A small latch on a box lid has a hasp that hinges on a pin. This part pushes the hasp's rolled end outward, so that the pin stays in its seat, the latch snaps, and the hasp stays where the child leaves it.

Heights are from the floor of the pocket that houses the part:
- Pocket: 27 x 5 mm with round ends, 0.5 mm deep, in the lid's front board. Card covers it, with its outer face at 0.7 mm and a central window of 21 x 5 mm, also with round ends. The part must not fall out through the window.
- Latch's plate: 0.6 mm thick, flat on the card, so its back is at 0.7 mm. The rolled end reaches in through a central opening of 9.4 x 4.4 mm, the longer side along the pocket.
- Rolled end: 9 mm wide, 1.38 mm in outer radius, axis at 2.1 mm, lying along the pocket over its middle.
- Force at rest about 2 N. As the latch snaps, the rolled end moves up to 0.35 mm toward the floor; the force should then stay under 4 N.
- The hasp's weight turns it with about 0.15 N mm.
- Dry room, thousands of snaps, 50,000 parts a year.

Between the pocket's floor and the rolled end there is only 0.72 mm, so a coil is out. A bowed leaf fits: 24 x 4.4 mm, narrowed to 3 mm over its middle 10 mm, stamped from 0.25 mm stainless spring steel 301, which needs no plating.

Its ends lie loose on the floor and reach 1.5 mm under the card at each end of the window, which keeps it in. The middle rises by 0.47 mm in place and touches the rolled end.

As a beam on two supports, with its narrow middle, it has 6 x 190,000 / (7³ / 0.0057 + (12³ - 7³) / 0.0039) = 2.75 N/mm. Bowed 0.7 mm higher before it is fitted, it presses with 1.9 N at rest and at most 2.9 N when the latch snaps. The stress is then 2.9 x 24 / 4 / 0.031 = 560 MPa, which this hard strip bears.

With a friction of 0.2 the leaf holds the hasp with 1.9 x 0.2 x 1.38 = 0.5 N mm, three times what its weight needs.

The middle is narrow because of the plate. A leaf of 4.4 mm all along is as wide as the plate's opening and its corners have 0.09 mm of play to each side in the pocket's round ends, so an edge can lie 0.09 mm under the plate, and further if the plate sits off centre. The plate's back is 0.02 mm nearer the floor than the rolled end, and then takes much of the force. At 3 mm the leaf clears the opening's long edges by 0.6 mm even against the pocket's wall. The narrow part runs past both ends of the opening, where the leaf lies 0.16 mm lower than the plate's back.

CAD program (OpenSCAD, mm):

```openscad
// Hasp spring. A bowed leaf, z = 0 on the pocket's floor. Its friction keeps the hasp where it is put

$fn = 96;

SKIN = 0.2;
PLATE_T = 0.6;
PIN_D = 1.5;
PIN_Z = 1.4;
HASP_SPRING = [24, 4.4, 0.25];  // a leaf behind the curl presses the pin into its seat with 2 N
POCKET = [27, 5, 0.5];  // the leaf's pocket
WAIST = [10, 3, 0.5];  // the leaf's narrow middle, which can't catch under the plate: length, width, corner radius
CURL_R = PIN_D / 2 + 0.03;

SPRING_RISE = POCKET[2] + SKIN + PIN_Z - CURL_R - PLATE_T - HASP_SPRING[2];

length = HASP_SPRING[0];
width = HASP_SPRING[1];
t = HASP_SPRING[2];
slope = atan2(SPRING_RISE, length / 2);
dx = t / 2 * sin(slope);  // from the sheet's middle to its skin, square to the slope
dz = t / 2 * cos(slope);

inner = 8 * t;  // the fold's radii
outer = 9 * t;
fold_z = SPRING_RISE + t / 2 - (inner + t / 2) / cos(slope);  // the fold's centre
fold_steps = 6;

waist_length = WAIST[0];
waist_width = WAIST[1];
corner = WAIST[2];

// points on the fold, with angles from the vertical
function fold(r, from, to) = [
    for (i = [0 : fold_steps])
        let (a = from + (to - from) * i / fold_steps)
        [r * sin(a), fold_z + r * cos(a)]
];

module notch() {
    translate([0, waist_width / 2 + 1, 0])
        linear_extrude(height = 2, center = true)
            offset(r = corner)
                offset(delta = -corner)
                    square([waist_length, 2], center = true);
}

module leaf() {
    rotate([90, 0, 0])
        linear_extrude(height = width, center = true)
            polygon(concat(
                [[-length / 2 + dx, t / 2 - dz]],
                fold(inner, -slope, slope),
                [[length / 2 - dx, t / 2 - dz],
                 [length / 2 + dx, t / 2 + dz]],
                fold(outer, slope, -slope),
                [[-length / 2 - dx, t / 2 + dz]]
            ));
}

difference() {
    leaf();
    for (a = [0, 180])
        rotate([0, 0, a])
            notch();
}
```
